A drone's two rear arms each need a beam between a folding hinge and a motor pod. Distances run along the arm from the hinge's joint face.
- Hinge fitting: a shoulder at 50 mm, then a round spigot to 85 mm, turned to suit the beam and bonded. A 4 mm pin crosses it at 72 mm.
- Motor pod: a 40 mm round clamp from 546 mm. Nothing may reach past 590 mm. A 4 mm dowel enters one wall at 574.5 mm, turned 7.2° from the cross pin's axis. On the opposite arm it enters from the other side, mirrored. The clamp's underside has two 5 mm drain holes, also at 574.5 mm, 5 mm to either side of its middle.
- A locking sleeve with a 40.5 mm bore slides along the outside.
- A 9.3 mm cable loom runs inside.
- Load: 132 N upwards at 650 mm. The beam's own bending there: at most 5 mm.
- The arm falls 1.5° toward the pod, and rain gets in at the hinge.
- 20,000 a year, at a keen price.

Stiffness decides this one, at a low price. A 40 mm tube fills the clamp and passes the sleeve. In 6061-T6 with a 1.2 mm wall its second moment is 27,550 mm⁴, so 132 N at 565 mm beyond the spigot bends it 132 x 565³ / (3 x 69,000 x 27,550) = 4.2 mm. The stress there is 74.6 N·m / 1,378 mm³ = 54 MPa, far below yield.

The tube is sawn to 534 mm, from the shoulder at 50 mm to 584 mm, then drilled and painted. A 4 mm hole right across takes the pin.

Two 4.1 mm holes go through single walls near the pod, one for each hand's dowel. One part therefore serves both arms. The spare hole ends up near the bottom at the tube's lower end, where it lets rainwater out through one of the clamp's drain holes.

The model, in build123d:

```python
"""Rear arm tube."""

import math
from collections import namedtuple
from build123d import *

CUT = Mode.SUBTRACT
DRAFT = 1
Arm = namedtuple("Arm", "name kind face heading rise length side lean fold hand hub blades slid")
FRONT_FACE, FRONT_HEADING, FRONT_RISE, FRONT_LENGTH, FRONT_LEAN, FRONT_FOLD = (255, -152, 495), 26, 6, 655, 11, 120
REAR_FACE, REAR_HEADING, REAR_RISE, REAR_LENGTH, REAR_LEAN, REAR_FOLD = (240, 168, 465), 24.5, -1.5, 650, -11.2, 114
left = lambda p: (-p[0], *p[1:])
ARMS = [
    Arm("nose", "Nose", (0, -300, 495), -90, 3, 398, 0, 0, 70, 1, 48, (178, 173), 0),
    Arm("front right", "Front", FRONT_FACE, -FRONT_HEADING, FRONT_RISE, FRONT_LENGTH, 1, FRONT_LEAN, FRONT_FOLD, -1, -8, (57, 51), 0),
    Arm("rear right", "Rear", REAR_FACE, REAR_HEADING, REAR_RISE, REAR_LENGTH, -1, REAR_LEAN, REAR_FOLD, 1, -13, (-73, -69), 0),
    Arm("tail", "Tail", (0, 365, 470), 90, 5, 328, 0, 0, 70, -1, 90, (-38, -35), 0),
    Arm("rear left", "Rear", left(REAR_FACE), 180 - REAR_HEADING, REAR_RISE, REAR_LENGTH, 1, REAR_LEAN, REAR_FOLD, -1, 62, (-57, -53), 0),
    Arm("front left", "Front", left(FRONT_FACE), 180 + FRONT_HEADING, FRONT_RISE, FRONT_LENGTH, -1, FRONT_LEAN, FRONT_FOLD, 1, 120, (67, 71), 114),
]
TUBE_D, TUBE_WALL, TUBE_END = 40, 1.2, 66  # the tube ends this far short of the motor's axis
DOWEL_D = 4
LOCK_TO = 50
CROSS_PIN_X = 72
CROSS_PIN_D = 4
POD_DOWEL_X = -75.5


def tan(degrees):
    return math.tan(math.radians(degrees))


def cones(spots, d, z0, z1, draft=DRAFT, on=Plane.XY):
    height, way = abs(z1 - z0), on.z_dir * math.copysign(1, z1 - z0)
    starts = [Plane(on.from_local_coords((x, y, z0)), on.x_dir, way) for x, y in spots]
    return [Solid.make_cone(d / 2, d / 2 - height * tan(draft), height, s) if draft else Solid.make_cylinder(d / 2, height, s) for s in starts]


def holes(spots, d, z0, z1, draft=0, on=Plane.XY):
    add(cones(spots, d, z0, z1, draft, on), mode=CUT)


def spot(frame, x=0, y=0, z=0):
    return (frame * Pos(x, y, z)).position


def way(frame, x=0, y=0, z=0):
    return (spot(frame, x, y, z) - frame.position).normalized()


MIDDLE = [(0, 0)]
ALONG_X = Plane.YZ  # sketch (y, z), depth x
UP = (0, 0, 1)


def arm_frame(arm):
    return Pos(arm.face) * Rot(0, 0, arm.heading) * Rot(0, -arm.rise, 0)


def hinge_frame(arm):
    return arm_frame(arm) * Rot({1: arm.lean, -1: 180 - arm.lean, 0: -90}[arm.side], 0, 0)


POD_TILT = 4


def pod_frame(arm):
    return arm_frame(arm) * Pos(arm.length, 0, 0) * Rot(-POD_TILT * arm.side, 0, 0)


def tube(d, wall, start, end, cross=(), single=()):
    """A tube along x, with holes (x, direction, diameter) right across it or through a single wall."""
    with BuildPart() as piece:
        with BuildSketch(ALONG_X.offset(start)):
            Circle(d / 2)
            Circle(d / 2 - wall, mode=CUT)
        extrude(amount=end - start)
        for x, along, size in cross:
            holes(MIDDLE, size, -d, d, on=Plane((x, 0, 0), z_dir=along))
        for x, along, size in single:
            holes(MIDDLE, size, 0, d, on=Plane((x, 0, 0), z_dir=along))
    return piece.part


def arm_tube(kind):
    """A side arm's tube has a hole for the pod's dowel on the right arm, and another for that on the left."""
    arms = [a for a in ARMS if a.kind == kind]
    dowels = [(a.length + POD_DOWEL_X, way(hinge_frame(a).inverse() * pod_frame(a), z=1), DOWEL_D + 0.1) for a in arms]
    return TUBE_D, TUBE_WALL, LOCK_TO, arms[0].length - TUBE_END, [(CROSS_PIN_X, UP, CROSS_PIN_D)], dowels


result = tube(*arm_tube('Rear'))
```
